Under a drone's deck, a spring-loaded pin on each side holds the cargo box by its rim, and a servo pulls it back. One piece must carry all of this. 200 a year.

Datum: x along the aircraft from the pin's axis, y outward from the bay's middle, z from the ground.
- Pin: 10 mm, 56 long, at z 178; tip at y 101 when shut, travel 10 outward. Behind it a spring, 8.5 across and 24 long.
- A 4 mm cross pin hangs from it at y 133, pushed by the servo's horn, which sweeps z 160 to 164.
- Servo: shaft at x −12, y 133; ears' top face z 148.5, holes 49.5 x 10 apart, first pair at x −26.65. Its case rises to z 156.
- Sensors, 5 mm: one along y at x −16, z 187; one along x at y 133, z 169.5.
- Deck underside z 200.5, M3 screws at y 122 and 164. A frame sheet ends at y 115.5.
- Load: 80 N down on the pin at y 104. It mustn't jam.

Jamming is the risk: the load hangs on the pin's tip, outside its guide. So the barrel starts at y 116, right behind the frame sheet, and guides the shut pin over 40 mm. The front edge then carries 80 x 53 / 40 = 106 N. A shorter guide would raise that, and the friction with it. The bore is 10.4 mm, with a flared mouth, and is greased.

Pin, servo and sensors must line up in three directions, so I sinter them one PA12 housing. The barrel is a 16 mm square block with a 4 mm end wall behind the spring. A slot underneath, 14 mm long for the 4 mm cross pin, stops the travel at exactly 10 mm.

The servo screws up against a shelf 7.5 mm thick, with an opening for its case. Between shelf and barrel, 9 mm is left for the horn. Two posts rise to the deck and take threaded inserts. Both sensors sit in 5.2 mm bores.

The part in FreeCAD (millimetres):

```python
"""Latch housing. Barrel for pin and spring, shelf for the servo, and seats for two sensors; barrel, slot and horn take silicone PTFE grease"""

import FreeCAD as App
import Part
from FreeCAD import Vector

ARM_Z = 230
CLAMP_BELOW = 28
PLATE_T = 1.5
DECK_Z = ARM_Z - CLAMP_BELOW
UNDER_DECK = DECK_Z - PLATE_T
PIN_Z = 178
PIN_D = 10
PIN_Y = (101, 157)
STROKE = 10
DOWEL_Y = 133
SPRING_L = 24
LATCH_Y, LATCH_POST_Y = (116, PIN_Y[1] + SPRING_L + 4), (122, 164)
SERVO_AT = (-12, DOWEL_Y, 146)
SERVO_EARS = [(x, y) for x in (-14.65, 34.85) for y in (-5, 5)]  # standard servo case
BOX_SENSOR = (-16, 187)
PIN_SENSOR_Z = 169.5


def block(x0, x1, y0, y1, z0, z1):
    return Part.makeBox(x1 - x0, y1 - y0, z1 - z0, Vector(x0, y0, z0))


def rod(diameter, start, end):
    way = Vector(*end) - Vector(*start)
    return Part.makeCylinder(diameter / 2, way.Length, Vector(*start), way)


(y0, y1), (servo_x, servo_y, servo_z) = LATCH_Y, SERVO_AT
shelf = servo_z + 2.5
housing = block(servo_x - 19, servo_x + 39, y0, servo_y + 19, shelf, shelf + 7.5)
housing = housing.cut(block(servo_x - 10.5, servo_x + 30.7, servo_y - 14, servo_y + 11, shelf, shelf + 8))

solids = [block(-8, 8, y, y + t, shelf, PIN_Z) for y, t in ((y0, 2.6), (servo_y + 13, 6))]
solids += [
    block(-8, 8, y0, servo_y + 19, PIN_Z - 13, PIN_Z),
    block(-8, 8, y0, y1, PIN_Z - 8, PIN_Z + 8),
    block(BOX_SENSOR[0] - 5, 0, y0, y0 + 14, BOX_SENSOR[1] - 8, BOX_SENSOR[1] + 5),
    rod(8.6, (0, DOWEL_Y, PIN_SENSOR_Z), (16, DOWEL_Y, PIN_SENSOR_Z)),
]
solids += [block(-7.5, 7.5, y - 4.5, y + 4.5, PIN_Z, UNDER_DECK) for y in LATCH_POST_Y]
housing = housing.multiFuse(solids).removeSplitter()

cuts = [Part.makeCylinder(2, 8, Vector(0, y, UNDER_DECK - 8)) for y in LATCH_POST_Y]  # M3 heat-set inserts
cuts += [
    rod(PIN_D + 0.4, (0, y0, PIN_Z), (0, PIN_Y[1] + SPRING_L, PIN_Z)),
    Part.makeCone(PIN_D / 2 + 0.8, PIN_D / 2, 0.8, Vector(0, y0, PIN_Z), Vector(0, 1, 0)),
    block(-2.25, 2.25, DOWEL_Y - 2, DOWEL_Y + STROKE + 2, PIN_Z - 14, PIN_Z),  # the slot's ends stop the dowel
    rod(5.2, (0, DOWEL_Y, PIN_SENSOR_Z), (20, DOWEL_Y, PIN_SENSOR_Z)),
    rod(5.2, (BOX_SENSOR[0], y0, BOX_SENSOR[1]), (BOX_SENSOR[0], y1, BOX_SENSOR[1])),
]
cuts += [Part.makeCylinder(1.4, 7.5, Vector(servo_x + x, servo_y + y, shelf)) for x, y in SERVO_EARS]
for tool in cuts:
    housing = housing.cut(tool)

result = housing.removeSplitter()
Part.show(result)
```
